- Keeps fingers and spray off a drone's main battery bars, at up to 76 V and several hundred amperes.
- Datum: the underside of the cradle's floor, at the aircraft's centre; x lengthwise.
- Live parts and screw heads reach x = ±221, y = ±53 and z = -43.
- Tapping screws, 4.2 mm, come down through the floor at x = ±100, y = ±55.
- At each end, two pairs of 12 mm cables leave at y = ±22, one cable over the other, at z = -20 and -35.
- Two 4 mm leads leave side by side toward -y, at x = -61, z = -18.
- A box stands at y = -75.
- The cover must come off with every cable connected. Water must not collect.
- One per aircraft, 60 a year.

The cover must insulate, and its shape is a long tub with odd openings. At 60 a year I sinter it in PA12 with 2 mm walls, standing on end in the machine.

Outside it is 464 by 124 by 50 mm. That leaves 9 mm beyond the cable lugs and 5 mm under the lowest studs, and clears the box by 13 mm.

Each pair of cables has an upright slot 14 mm wide. It opens to the rim through a 10 mm neck: a 12 mm cable squeezes through, and a finger doesn't. So the cover drops away with the cables in place. The two thin leads have a 10 mm slot, also open to the rim.

Alone, the cover wouldn't keep spray off the bars: above the cables each neck is open, 10 by 14 mm, and above the leads their slot is, 10 by 16 mm. Between the two cables of each pair a gap is open too, 14 mm wide and 3 mm high at its narrowest. So five blocks of closed-cell rubber sponge, 24 mm wide and 8 mm thick, come with each cover and are glued under the floor. They close each slot over its full height: four are 45 mm deep, with two 11 mm holes for the cables, and one is 26 mm deep, with a hole 8 by 3.5 mm for the leads. Their outer faces are set at x = ±231 and y = -61, 1 mm beyond the inside of the cover's wall, so that the wall presses on them. The program builds them in place as pieces of their own, at their free thickness, so there they run 1 mm into the wall; its result is the cover alone, for sintering. Each hole is slit to the block's side, so that the block slips round connected cables. They stay on the floor when the cover drops.

Four 11 mm bosses, 18 mm long, take the screws from above. Five 6 mm holes in the bottom, at the corners and the middle, let water out whichever way the aircraft leans.

CAD program (FreeCAD, mm):

```python
"""Busbar cover."""

import FreeCAD as App
import Part
from FreeCAD import Vector

TAPPING_PILOT = 3.3
SHEET = 2.28
COVER_WALL = 2
ARM_CABLE_D = 12
POD_R = 8
PACK_Z = 765
FLOOR_Z = PACK_Z - SHEET
BUS_Y = 22
BUS_Z = 737
BUS_T = 3.04
BUS_COVER, BUS_COVER_SCREWS = (464, 124, 50), [(x, y) for x in (-100, 100) for y in (-55, 55)]
POWER_BOX_AT = (-44, -125)
BOX_WAY_Z = -18
DRAIN_D = 3
PACK_SOCKETS = [(-6, 31), (-28, 31)]
DOWN = Vector(0, 0, -1)


def grid(length, width):
    """The corners of a rectangle about the origin."""
    return [(x * length / 2, y * width / 2) for x in (-1, 1) for y in (-1, 1)]


def hanging_block(length, width, depth, corner_r, bottom_r):
    """A block that hangs from z = 0, with rounded corners and a rounded bottom edge."""
    block = Part.makeBox(length, width, depth, Vector(-length / 2, -width / 2, -depth))
    upright = [e for e in block.Edges if abs(e.CenterOfMass.z + depth / 2) < 0.01]
    block = block.makeFillet(corner_r, upright)
    bottom = [e for e in block.Edges if abs(e.CenterOfMass.z + depth) < 0.01]
    return block.makeFillet(bottom_r, bottom)


def printed_tub(size, screws):
    """An open tub that hangs from z = 0, with bosses for screws that come down through the cradle's floor."""
    length, width, depth = size
    tub = hanging_block(length, width, depth, POD_R, 2 * COVER_WALL)
    tub = tub.cut(hanging_block(length - 2 * COVER_WALL, width - 2 * COVER_WALL, depth - COVER_WALL,
                                POD_R - COVER_WALL, COVER_WALL))
    bosses = [Part.makeCylinder(5.5, 18, Vector(x, y, 0), DOWN) for x, y in screws]
    holes = [Part.makeCylinder(TAPPING_PILOT / 2, 14, Vector(x, y, 0), DOWN) for x, y in screws]
    return tub.fuse(bosses).removeSplitter().cut(holes)


def upright_slot(centre, separation, width, way):
    """A slot that stands along z, extruded from its centre along a horizontal vector."""
    side = Vector(0, 0, 1).cross(way).normalize() * (width / 2)
    up = Vector(0, 0, separation / 2)
    tip = Vector(0, 0, (separation + width) / 2)
    a, b, c, d = centre + side - up, centre + side + up, centre - side + up, centre - side - up
    outline = Part.Wire([
        Part.LineSegment(a, b).toShape(),
        Part.Arc(b, centre + tip, c).toShape(),
        Part.LineSegment(c, d).toShape(),
        Part.Arc(d, centre - tip, a).toShape(),
    ])
    return Part.Face(outline).extrude(way)


PACK_WAY_X = POWER_BOX_AT[0] + (PACK_SOCKETS[0][0] + PACK_SOCKETS[1][0]) / 2  # the packs' leads pass from the busbar cover to the power box

cover = printed_tub(BUS_COVER, BUS_COVER_SCREWS)

slot_z = BUS_Z - BUS_T / 2 - FLOOR_Z
for y in (-BUS_Y, BUS_Y):
    cover = cover.cut(upright_slot(Vector(-BUS_COVER[0], y, slot_z), ARM_CABLE_D + BUS_T, ARM_CABLE_D + 2,
                                   Vector(2 * BUS_COVER[0], 0, 0)))
    neck_w = ARM_CABLE_D - 2  # the cables squeeze through; a finger doesn't, and sponge under the floor keeps spray out
    cover = cover.cut(Part.makeBox(2 * BUS_COVER[0], neck_w, BUS_COVER[2],
                                   Vector(-BUS_COVER[0], y - neck_w / 2, slot_z)))

# open to the rim: the cover comes off with all leads in place
cover = cover.cut(upright_slot(Vector(PACK_WAY_X, 0, 0), -2 * BOX_WAY_Z, ARM_CABLE_D - 2,
                               Vector(0, -BUS_COVER[1], 0)))

for x, y in [*grid(BUS_COVER[0] - 2 * POD_R, BUS_COVER[1] - 2 * POD_R), (0, 0)]:
    cover = cover.cut(Part.makeCylinder(DRAIN_D, 2 * COVER_WALL, Vector(x, y, COVER_WALL - BUS_COVER[2]), DOWN))

result = cover
Part.show(result)
```
